When a robot's wrist is straight, two small pads face the same way, one on the forearm's fork and one on the wrist, with their centres 26 mm apart along the wrist's axis. The wrist's pad lies 50 mm from that axis and the fork's 63 mm, and each has two M3 threads, 14 mm apart, square to it. A fitter must be able to lay a 3 mm gauge blade across both pads' marks to find the wrist's zero, to within one turn of a motor that turns 80 times for each turn of the wrist. The same mark should serve on both pads; that makes 600 a year, exposed to dust and splashes.

One motor turn is 360 / 80 = 4.5° at the wrist. Half of that, at a radius of 50 mm, is 2 mm. A 3.3 mm notch cut by laser finds the position far more closely than that, so nothing has to be reamed.

The tab is 16 × 26 × 8 mm. With centres 26 mm apart, 10 mm stays free between the two tabs, and a blade about 20 mm deep bridges it and the 13 mm step between the pads. The fork's pad stands out 1 mm past its tab toward the wrist, so a plain rectangular blade would strike it. The blade is therefore 15 mm wide, with its lower corner on the fork's side cut away, 5 mm wide and 13 mm high; the 7 mm left above enters the fork's notch. Each long edge has a notch 3.3 mm wide and 3 mm deep at mid-length. A 3 mm notch would leave a 3 mm blade no play, and a laser's cut through 8 mm of acetal can vary by a tenth or two. With the blade held along the wrist's axis, 0.3 mm at a radius of 50 mm is only 0.3°, against the 2.25° allowed. With a notch on both edges the same piece fits either pad, whichever way round it is screwed on.

Two 3.4 mm holes sit 7 mm either side of the notches' line. Black acetal doesn't rust and won't damage the blade. Outline and notches are laser cut together, and the holes are drilled in a jig.

The part in build123d (millimetres):

```python
"""Zero tab. The origin is the middle of its pad's face; x runs along the wrist's axis, and z out of the pad."""

from typing import NamedTuple
from build123d import *

class Metric(NamedTuple):
    pitch: float
    clear: float
    head: float
    socket: float
    counterbore: float


M = {3: Metric(0.5, 3.4, 5.5, 2.5, 6.5), 4: Metric(0.7, 4.5, 7, 3, 8), 5: Metric(0.8, 5.5, 8.5, 4, 10),
     6: Metric(1, 6.6, 10, 5, 11), 8: Metric(1.25, 9, 13, 6, 14), 10: Metric(1.5, 11, 16, 8, 18)}
WAYS = {"+X": ((0, 1, 0), (1, 0, 0)), "-X": ((0, -1, 0), (-1, 0, 0)), "+Y": ((-1, 0, 0), (0, 1, 0)),
        "-Y": ((1, 0, 0), (0, -1, 0)), "+Z": ((1, 0, 0), (0, 0, 1)), "-Z": ((1, 0, 0), (0, 0, -1))}
CENTRE = ((0, 0),)


def facing(way, x=0, y=0, z=0):
    """The plane through a point that looks along an axis."""
    return Plane((x, y, z), *WAYS[way])


ZERO_BLOCK = (22, 56, 8)
ZERO_TAB, ZERO_TAB_HOLES, ZERO_NOTCH = (16, 26, 8), ((0, 7), (0, -7)), (3, 3.3)  # the notch: depth, and width with play for a 3 mm blade
ZERO_SCREW = (3, 14)


class Cut(NamedTuple):
    """A machined feature. It starts on a plane that looks out of the metal; "above" is the stock that stands over that plane."""
    kind: str
    on: Plane
    d: float
    depth: float
    spots: tuple = CENTRE
    above: float = 0
    cored: float = 0
    high: float = 0
    corner: float = 0
    pitch: float = 0

    @property
    def drill_depth(self):
        return self.depth + 3 * self.pitch


def drilled(on, d, depth, spots=CENTRE, above=0):
    return Cut("drill", on, d, depth, spots, above)


def lathed(on, points):
    """The solid that an outline of (radius, height) sweeps about a plane's normal."""
    outline = Wire.make_polygon([(r, 0, z) for r, z in points])
    return on.location * Solid.revolve(Face(outline), 360, Axis.Z)


def rounded(on, wide, high, corner):
    with BuildSketch(on) as sketch:
        RectangleRounded(wide, high, corner)
    return sketch.sketch


def machine(cuts):
    """Takes machined features out of the part that is being built."""
    tools = []
    for cut in cuts:
        r, top, low = cut.d / 2, cut.above, -cut.depth
        mouth = [(r + cut.corner + 1, 1), (r, -cut.corner)] if cut.corner else [(r, 1)]
        for u, v in cut.spots:
            on = cut.on.shift_origin(cut.on.from_local_coords((u, v, 0)))
            if cut.high:
                tools.append(Solid.extrude(rounded(on.offset(low), cut.d, cut.high, cut.corner).face(), on.z_dir * (top - low)))
            elif cut.kind == "seat":
                tools.append(lathed(on, [(0, 0), (r + cut.corner, 0), (r, -cut.corner), (r, low), (0, low)]))
            elif cut.pitch:
                core = r - cut.pitch / 2 if cut.kind == "tap" else r - 0.1
                tools.append(lathed(on, [(0, 1), *mouth, (r, low), (core, low), (core, -cut.drill_depth), (0, -cut.drill_depth)]))
            elif cut.kind in ("ream", "blind drill"):
                tools.append(lathed(on, [(0, 1), *mouth, (r, low), (r - 0.1, low), (0, low - 0.6 * (r - 0.1))]))
            else:
                tools.append(lathed(on, [(0, top), (r, top), (r, low), (0, low)]))
    add(tools, mode=Mode.SUBTRACT)


class Flat(NamedTuple):
    """A laser-cut plate: its size, corner radius, holes as (diameter, places, length of the slot), and windows as (width, height, place)."""
    wide: float
    high: float
    thick: float
    corner: float
    holes: tuple = ()
    windows: tuple = ()


ZERO_BLANK = Flat(*ZERO_BLOCK, 2)
ZERO_TAB_CUTS = [drilled(facing("+Z", z=ZERO_TAB[2]), M[ZERO_SCREW[0]].clear, ZERO_TAB[2] + 1, ZERO_TAB_HOLES)]

with BuildPart() as tab:
    with BuildSketch():
        RectangleRounded(*ZERO_TAB[:2], ZERO_BLANK.corner)
        with Locations(*((side * ZERO_TAB[0] / 2, 0) for side in (-1, 1))):
            Rectangle(2 * ZERO_NOTCH[0], ZERO_NOTCH[1], mode=Mode.SUBTRACT)
    extrude(amount=ZERO_TAB[2])
    machine(ZERO_TAB_CUTS)

result = tab.part
```
